We need a connector that joins a 1/4 inch tube to the steel end plate of an electrolyser. One carries the hydrogen out, another serves as drain, so 400 a year cover 200 stacks.

Taking the plate's outer face as datum, the port has a spot face 16.4 mm wide and 1.7 mm deep. Below that lies a G1/8 thread, 12.5 mm deep, which leads into a 4 mm bore. A bonded seal, 15.88 mm outside and 2.03 mm thick, lies on the spot face and must be covered fully.

The tube measures up to 6.48 mm and is held by a standard double-ferrule nut with 7/16-20 UNF thread. While that nut is tightened, a second spanner has to hold the connector. Spring packs stand close by, so stay within 16 mm of the port's axis.

It carries wet hydrogen at 30 bar and up to 70 °C, and is tested at 45 bar.

Turning from 17 mm hexagon bar gives the spanner flats without milling. I use 316L, which stands wet hydrogen without a coating, and passivate it.

The 17 mm hexagon covers the 15.88 mm seal all round. The seal is 0.33 mm thicker than its spot face is deep, so the hexagon clears the plate and presses only on the seal. It is 4 mm high, enough for a thin spanner, and its corners stay within 10 mm of the axis.

The G1/8 stud is 13 mm long. Less the seal, 11 mm enter the port, so it doesn't bottom in the 12.5 mm thread. The 4 mm bore matches the plate's. The thinnest wall under full pressure is 1.45 mm, between the tube's socket and the root of the nut's thread; 45 bar gives 4.5 × 6.5 / (2 × 1.45) = 10 MPa there.

On the tube side, a socket 6.5 mm wide and 8 mm deep takes the largest tube. Its mouth opens at 20° a side to 8.4 mm, as the front ferrule's seat. A plain 1.5 mm tip leads the nut onto its thread.

CAD program (CadQuery, mm):

```python
"""Gas fitting; z = 0 bears on the bonded seal, 0.33 mm outside the plate's outer face, and the stud points to -z, into the plate."""

import math
import cadquery as cq

HEX_CHAMFER = 30
FERRULE_ANGLE = 20
NOSE_PILOT = 1.5  # the plain tip that leads a tube nut onto its thread
GAS = dict(
    name="gas", bore=4, liner=12, ring=5,
    stud_size="G1/8", stud=9.728, stud_pitch=0.907, stud_l=13, stud_relief=(8.4, 2),  # ISO 228; 6 N m with PTFE paste
    core=8.8, thread=12.5, drill=15.5, spot=(16.4, 1.7),  # the tapped port and its spot face
    seal=(10.37, 12.35, 15.88, 2.03, 0.3),
    collar=None, hexagon=(17, 4),  # held by a second spanner while the tube nut is tightened
    nose_size="7/16-20", nose=11.11, nose_pitch=1.27, nose_l=11, nose_relief=(9.4, 2.5),  # UNF, double-ferrule end for 1/4 inch tube
    tube=6.5, tube_depth=8, cone=8.4,  # the socket takes ASTM A269 tube at its largest
)


def revolved(points):
    """A closed (radius, z) profile turned about the Z axis."""
    return cq.Workplane("XZ").polyline(points).close().revolve(360, (0, 0, 0), (0, 1, 0))


def hexagon(flats, height):
    """A hexagon on z = 0, chamfered down to its flats at both ends."""
    corner = flats / math.sqrt(3)
    reach = flats / 2 + height / 2 / math.tan(math.radians(HEX_CHAMFER))
    envelope = revolved([(0, 0), (flats / 2, 0), (reach, height / 2), (flats / 2, height), (0, height)])
    return cq.Workplane("XY").polygon(6, 2 * corner).extrude(height).intersect(envelope)


port = GAS

collar_d, collar_h = port["collar"] or (0, 0)
shoulder = collar_h + port["hexagon"][1]
tip = shoulder + port["nose_l"]
cone_l = (port["cone"] - port["tube"]) / 2 / math.tan(math.radians(FERRULE_ANGLE))

body = hexagon(*port["hexagon"]).translate((0, 0, collar_h))
if collar_h:
    body = body.union(cq.Workplane("XY").circle(collar_d / 2).extrude(collar_h))
for end, root, way, pilot in (("stud", 0, -1, 0), ("nose", shoulder, 1, NOSE_PILOT)):
    major, length = port[end] / 2, port[end + "_l"] - pilot
    minor, relief = port[end + "_relief"][0] / 2, port[end + "_relief"][1]
    lead = major - minor
    outline = [(0, 0), (minor, 0), (minor, relief), (major, relief + lead), (major, length - lead), (minor, length), (0, length)]
    body = body.union(revolved([(r, root + way * z) for r, z in outline]))
body = body.union(
    cq.Workplane("XY", origin=(0, 0, tip - NOSE_PILOT)).circle(port["nose_relief"][0] / 2).extrude(NOSE_PILOT)
)
body = body.faces(">Z").workplane(origin=(0, 0, tip)).hole(port["bore"])

# the tube's socket and the front ferrule's seat
floor = tip - port["tube_depth"]
socket = revolved(
    [(0, floor), (port["tube"] / 2, floor), (port["tube"] / 2, tip - cone_l), (port["cone"] / 2, tip), (0, tip)]
)

result = body.cut(socket)
```
